A small motor sits in an open-ended cradle and must be held forward against its seat, yet come out by hand without tools. Distances run back from the motor's front face.

The motor is 25 mm long, weighs 18 g and is 20.1 mm across with flats 15.1 apart. Its rear has a round boss 10 mm across and 2 high, with the shaft's end showing through. On one flat, 22 mm back, two solder tags stand either side of the centre line; their solder comes within 5.0 mm of it.

The cradle ends at 10.8 mm. Its outer flats are 17.4 mm apart and lie over the motor's flats. Each has a hook, 4 wide, 3.5 long and 1.3 high, whose holding edge is 6.0 mm back. Expect knocks as the car hits walls. Make 20,000 a year.

A soft U that goes round the motor's back and snaps over both hooks needs no screw, so I mould it in TPU, 1 mm thick.

Each leg has a window of 4 × 4.6 mm. Unstretched, its holding edge lies 6.5 mm back, 0.5 mm short of the hook's edge at 6.0, so the fitted strap always pulls the motor forward. Another 3.5 mm of strap lies beyond the window and serves as a finger tab.

The legs are 11.4 mm wide at the hooks. Beside the motor they narrow to under 9 mm, so they pass between the two beads of solder. At the back a 16 mm pad with a 10.2 mm hole fits over the boss and keeps the strap centred. Each leg also has a shallow round dimple. The windows and dimples need side slides in the mould.

The part in build123d (millimetres):

```python
"""Motor strap. x runs back along the motor's axis, with the motor's front face at x = 25.5 (MOTOR_X); its flats face +z and -z."""

from build123d import *

BOX_H = 22.4
MOTOR_X = 25.5
CRADLE_END = 36.3
CRADLE_HALF = 8.7
HOOK_X = 31.5
HOOK_L = 3.5
HOOK_W = 4
RUN = 0.2
MOTOR_FLATS = 15.1
MOTOR_L = 25
TAIL_D = 10
STRAP_T, STRAP_W, STRAP_PAD_W, STRAP_RING_D = 1, 8.4, 11.4, 16
STRAP_END, STRAP_PAD_END, STRAP_BEND = 28.5, 38, 2.4
STRAP_DIMPLE_X, STRAP_DIMPLE_D, STRAP_DIMPLE = 39, 4, 0.2
STRAP_STRETCH = 0.5  # each leg is so much too short for its hook, and pulls the motor against its seat
WINDOW_X, WINDOW_L, WINDOW_W = HOOK_X + STRAP_STRETCH, HOOK_L + 0.5, HOOK_W + 0.6


def outline(*corners, plane=Plane.XZ):
    """A closed outline through corners (u, v) or (u, v, radius)."""
    with BuildSketch(plane) as sketch:
        with BuildLine():
            Polyline(*[c[:2] for c in corners], close=True)
        make_face()
        for c in corners:
            if len(c) == 3:
                fillet(sketch.vertices().sort_by_distance((c[0], c[1], 0))[0], c[2])
    return sketch.sketch


def two_flats(d, flats, plane=Plane.XY):
    """A circle with flats toward +y and -y."""
    with BuildSketch(plane) as sketch:
        Circle(d / 2)
        Rectangle(d + 1, flats, mode=Mode.INTERSECT)
    return sketch.sketch


def mirrored(half):
    """Corners on one side of the u axis, followed by their mirror image."""
    return [*half, *[(c[0], -c[1], *c[2:]) for c in reversed(half)]]


def along_motor(x):
    return Plane((x, 0, 0), x_dir=(0, 1, 0), z_dir=(1, 0, 0))


def strap_line(out):
    """The strap's inner face (out = 0) or outer face (out = STRAP_T), as a filled outline."""
    back, flat, on_cradle = MOTOR_X + MOTOR_L + out, MOTOR_FLATS / 2 + 0.1 + out, CRADLE_HALF + out
    half = [(STRAP_END - 1, on_cradle + 0.15), (CRADLE_END + 1, on_cradle, 6), (back, flat, STRAP_BEND - STRAP_T + out)]
    return outline(*mirrored(half))


back = MOTOR_X + MOTOR_L
half = [(STRAP_END, STRAP_PAD_W / 2, 1), (STRAP_PAD_END, STRAP_PAD_W / 2 - 0.2, 1), (STRAP_PAD_END + 1.5, STRAP_W / 2 + 0.2), (back + 2, STRAP_W / 2)]
with BuildPart() as dimples:
    with Locations((STRAP_DIMPLE_X, 0, 0)):
        Cylinder(STRAP_DIMPLE_D / 2, BOX_H)
    extrude(strap_line(STRAP_T - STRAP_DIMPLE), amount=STRAP_PAD_W, both=True, mode=Mode.SUBTRACT)
with BuildPart() as strap:
    extrude(strap_line(STRAP_T), amount=STRAP_PAD_W, both=True)
    extrude(strap_line(0), amount=STRAP_PAD_W, both=True, mode=Mode.SUBTRACT)
    extrude(outline(*mirrored(half), plane=Plane.XY), amount=BOX_H, both=True, mode=Mode.INTERSECT)
    extrude(two_flats(STRAP_RING_D, MOTOR_FLATS - 1, along_motor(back)), amount=STRAP_T, dir=(1, 0, 0))
    with BuildSketch(along_motor(back)):
        Circle((TAIL_D + RUN) / 2)
    extrude(amount=STRAP_T, mode=Mode.SUBTRACT)
    with Locations((WINDOW_X, 0, 0)):
        Box(WINDOW_L, WINDOW_W, BOX_H, align=(Align.MIN, Align.CENTER, Align.CENTER), mode=Mode.SUBTRACT)
    add(dimples.part, mode=Mode.SUBTRACT)

result = strap.part
```
